A robot joint's driver electronics sit in the open end of a round housing, and this piece closes that end. It comes off whenever a fitter needs the board, and 3,000 are needed a year. Heights count from the joint's mounting face. The housing is 120 mm across and cut off at 25°; the cut crosses the axis at 107.5 mm and rises toward the side port. Inside the edge a lip of 117.2 mm diameter stands 3 mm above the cut, measured square to it, and carries a foam seal that should be squeezed to 2 mm. Three pillars with M3 threads end at 144.1 mm, on a 38 mm radius at 60, 180 and 300° from the port; their height scatters by 0.3 mm. The M3 button-head screws that go into them have rubber sealing washers, 6 mm across. Wire loops reach up to about 148.5 mm. A 0.25 mm stick-on film will hide the fixings. People bump into the joint, and it must resist dust and splashes.

At 3,000 a year a mould pays, and ABS takes knocks without denting. The walls are about 3 mm thick, and the roof is 2 mm under the film.

The lower edge follows the 25° cut. A skirt 1.4 mm thick reaches 2.5 mm down over the housing's lip with 0.4 mm of play, and sends a sideways knock into the casting and not into the pillars. For that the screws need more play than the tapered skirt, which has 0.44 mm at the lip's top. Holes of 3.8 mm would leave the M3 screws only 0.4 mm a side, and wells of 6.5 mm would leave their 5.7 mm heads 0.43 mm, so the screws would be hit first. The holes are therefore 4.4 mm and the wells 7.1 mm; shanks and heads have 0.7 mm, and the lip takes the knock. The 6 mm washers still overlap the holes by 0.36 mm when the cap is pushed over to the lip, and the bosses keep a wall of 1.5 mm round the wells. A shoulder inside the skirt presses the foam to 2 mm, and the foam takes up the scatter in pillar height.

Three 10 mm bosses stand on the pillars and set the cap's height. Each has a 7.1 mm well with a 2 mm floor, so the screw heads lie below the surface. Wells, bosses and skirt taper slightly to leave the mould.

The top face is at 152 mm, and its roof leaves the wires free up to 149. A six-sided recess 1 mm deep holds the film over the wells. Its bevelled rim protects the film's edge.

The part in FreeCAD (millimetres):

```python
"""Large cap."""

import math
import FreeCAD as App
import Part
from FreeCAD import Vector

SLANT = 25  # of the cap's rim
CAP_WALL, CAP_ROOF, CAP_CROWN, CAP_PROUD, CAP_RECESS, CAP_BEVEL = 3, 3, 2.5, 0.4, 1, 2.5
PANEL_PLAY = 0.3
CAP_WELL_D, CAP_BOSS_D, CAP_FLOOR, CAP_HOLE = 7.1, 10, 2, 4.4  # wells and holes leave the screws more play than the skirt has on the lip
CAP_LIP, CAP_STEP, CAP_PLAY, CAP_GAP = 3, 1.4, 0.4, 0.5  # the cap's skirt passes a knock to the housing's lip
FOAM_FITTED = 2
CAP_LEDGE = 3.6
CAP_SHOULDER = CAP_LIP + FOAM_FITTED
BEARING_WIDTH = 7
SHIELD_THICK = 9
SNAP_ROOM = 2.5
ENCODER_ROOM = 11.5
DECK_THICK = 6
DECK_BOSS = 4
BOARD_THICK = 1.6
PILLAR_ANGLES = (60, 180, 300)


def joint_sizes(**sizes):
    """A joint's table of sizes, with the heights of its stack. z runs from the joint's mounting face to the cap, x toward the port."""
    j = type("Joint", (), sizes)
    j.front_top = j.front_z + BEARING_WIDTH
    j.stack_z = j.front_top + SNAP_ROOM + 1 + j.end_turn
    j.shield_z = j.stack_z + j.stack + j.end_turn + 1
    j.brake_z = j.shield_z + SHIELD_THICK
    j.brake_top = j.brake_z + j.brake_thick
    j.deck_z = j.brake_top + ENCODER_ROOM
    j.deck_top = j.deck_z + DECK_THICK
    j.board_z = j.deck_top + DECK_BOSS
    j.board_top = j.board_z + BOARD_THICK
    j.boss_z = j.board_top + j.cap_pillar
    return j


LARGE = joint_sizes(
    r=60, top=152, rim=107.5, cap_r=58, panel_r=41.5,
    front_z=25.5,
    stack=28, end_turn=5.5,  # motor
    brake_thick=16, pillar_r=38, cap_pillar=20)


def polar(r, angle, z=0):
    return Vector(r * math.cos(math.radians(angle)), r * math.sin(math.radians(angle)), z)


def tan(angle):
    return math.tan(math.radians(angle))


def rim_ellipse(j, r, lift):
    """The barrel of radius r, cut parallel to the rim."""
    z = j.rim + lift / polar(1, SLANT).x
    ellipse = Part.Ellipse(Vector(r, 0, z + r * tan(SLANT)), Vector(0, r, z), Vector(0, 0, z))
    return Part.Wire(ellipse.toShape())


def cap_skirt(j, r):
    """From the cap's edge to its shoulder, where the radius is r."""
    return Part.makeLoft([rim_ellipse(j, r + 0.1, CAP_GAP), rim_ellipse(j, r, CAP_SHOULDER)], True, True)


def cap_body(j, wall=0, roof=0, ledge=0):
    """Lofted from the slanted shoulder to a round, crowned face."""
    r, top = j.cap_r - wall, j.top - roof
    eaves = Part.Wire(Part.makeCircle(r, Vector(0, 0, top - CAP_CROWN - 1)))
    body = Part.makeLoft([rim_ellipse(j, j.r + CAP_PROUD - ledge, CAP_SHOULDER), eaves], True, True)

    start, end = Vector(r - 0.9, 0, top - CAP_CROWN), Vector(r, 0, top - CAP_CROWN - 1)
    chord = end - start
    sagitta = 1.1 - math.sqrt(1.1 ** 2 - chord.Length ** 2 / 4)
    outward = Vector(-chord.z, 0, chord.x).normalize()
    edge = Part.Arc(start, (start + end) * 0.5 + outward * sagitta, end).toShape()
    lines = Part.makePolygon([
        end,
        Vector(0, 0, top - CAP_CROWN - 1),
        Vector(0, 0, top),
        Vector(j.panel_r + CAP_BEVEL + CAP_WALL, 0, top),
        start,
    ])
    crown = Part.Face(Part.Wire([edge] + lines.Edges))
    crown = crown.revolve(Vector(0, 0, 0), Vector(0, 0, 1), 360)
    return body.fuse(crown).removeSplitter()


def six_sided(across, z):
    radius = 0.7 * across
    corners = []
    for angle in range(0, 360, 60):
        centre = polar((across - radius) / polar(1, 30).x, angle, z)
        corners.append([centre + polar(radius, angle + turn) for turn in (-30, 0, 30)])
    edges = []
    for i, corner in enumerate(corners):
        edges.append(Part.Arc(*corner).toShape())
        edges.append(Part.LineSegment(corner[2], corners[(i + 1) % 6][0]).toShape())
    return Part.Wire(edges)


def cap_recess(j):
    """The cap's rim falls by a bevel into a six-sided recess."""
    across = j.panel_r + PANEL_PLAY
    return Part.makeLoft([six_sided(across, j.top - CAP_RECESS), six_sided(across + CAP_BEVEL, j.top)], True, True)


def cap_outside(j):
    body = cap_body(j).fuse(cap_skirt(j, j.r + CAP_PROUD)).removeSplitter()
    body = body.cut(cap_recess(j))
    for angle in PILLAR_ANGLES:  # screw wells
        well = Part.makeCone(CAP_WELL_D / 2, CAP_WELL_D / 2 + 0.2, 6, polar(j.pillar_r, angle, j.boss_z + CAP_FLOOR))
        hole = Part.makeCylinder(CAP_HOLE / 2, CAP_FLOOR, polar(j.pillar_r, angle, j.boss_z))
        body = body.cut(well).cut(hole)
    return body


def cap_room(j):
    room = cap_body(j, CAP_WALL, CAP_ROOF, CAP_LEDGE)
    room = room.fuse(cap_skirt(j, j.r - CAP_STEP + CAP_PLAY)).removeSplitter()
    for angle in PILLAR_ANGLES:  # bosses that stand on the pillars
        boss = Part.makeCone(CAP_BOSS_D / 2, CAP_BOSS_D / 2 + 0.3, 8, polar(j.pillar_r, angle, j.boss_z))
        room = room.cut(boss)
    return room


def cap(j):
    return cap_outside(j).cut(cap_room(j)).removeSplitter()


result = cap(LARGE)
Part.show(result)
```
